A stroke patient's forearm rests in this padded support for a whole training session, while the hand holds an upright grip in front of it. Please shape the padding.

It is glued to a wooden board, 218 × 163 mm with 9 mm corner radii, and is covered with a stretched cloth 1 mm thick. The arm lies along the 163 mm side. The middle of the grip is 72 mm above the board's top, and the forearm's centre should come within about 10 mm of that height. Allow for arms up to 80 mm across, measured inside the cloth.

The arm weighs 4 kg. Two 50 mm straps pull it down over the padding's sides, so it must not roll out or meet a hard edge. Both sides are the same. 40 a year.

The arm needs a trough, not a flat cushion. I cut one 82 mm wide with a round floor, which leaves 80 mm inside the cloth. The floor is 36 mm of foam. With the cloth, an 80 mm arm then has its centre at 36 + 1 + 40 = 77 mm, 5 above the grip's middle. A thinner arm lies lower: at 60 mm across, its centre is at 36 + 1 + 30 = 67 mm, 5 below, and at 50 mm across it is at 36 + 1 + 25 = 62 mm, 10 below. Only arms thinner than that lie lower still. A floor of 21 mm would suit the thickest arm, at 62 mm, but a 60 mm arm would have its centre at 21 + 1 + 30 = 52 mm, 20 below.

The block is 99 mm high, so the sides rise 63 mm above the trough's floor and stop the arm from rolling out. That is 15 mm higher than a 21 mm floor would need, so I ask the cover's designer for 15 mm more cloth up each side and end, and for strap loops 15 mm higher, which leaves the straps as long as they are. Spread over the trough, 40 N is only about 3 kPa, so firm foam keeps its shape.

The upper edges are rounded to 13 mm, where straps and skin pass, and the ends to 9 mm, to match the board's corners and let the cloth stretch without a crease.

At 40 a year a foam mould would not pay. A ball-ended cutter on the router follows the section pass by pass, then rolls round both ends.

The part in build123d (millimetres):

```python
"""Cradle pad. z = 0 is the underside of the 18 mm board, so the pad starts at z = 18; CRADLE and TROUGH are measured with the cloth on."""

from build123d import *

CRADLE = (220, 165, 118)
CRADLE_R = 10
SHOULDER_R = 14
TROUGH = (80, 55)  # width, height of its floor, which suits arms from 50 to 80 across
SKIN_T = 1
CRADLE_BOARD_T = 18


def cradle_body(inset, bottom):
    """The cradle's shape from a height upward, that far inside its outer face."""
    with BuildPart(mode=Mode.PRIVATE) as body:
        with BuildSketch(Plane.XZ) as section:
            with Locations((0, bottom)):
                Rectangle(CRADLE[0] - 2 * inset, CRADLE[2] - inset - bottom, align=(Align.CENTER, Align.MIN))
            with Locations((0, TROUGH[1] - inset + CRADLE[2])):
                SlotOverall(2 * CRADLE[2], TROUGH[0] + 2 * inset, rotation=90, mode=Mode.SUBTRACT)
            fillet(section.vertices().group_by(Axis.Y)[-1], SHOULDER_R - inset)
        extrude(amount=CRADLE[1] / 2 - inset, both=True)
        ends = body.faces().filter_by(Axis.Y).edges()
        fillet([edge for edge in ends if edge.center().Z > bottom + 1], CRADLE_R - inset)
    return body.part


with BuildPart() as pad:
    add(cradle_body(SKIN_T, CRADLE_BOARD_T))

result = pad.part
```
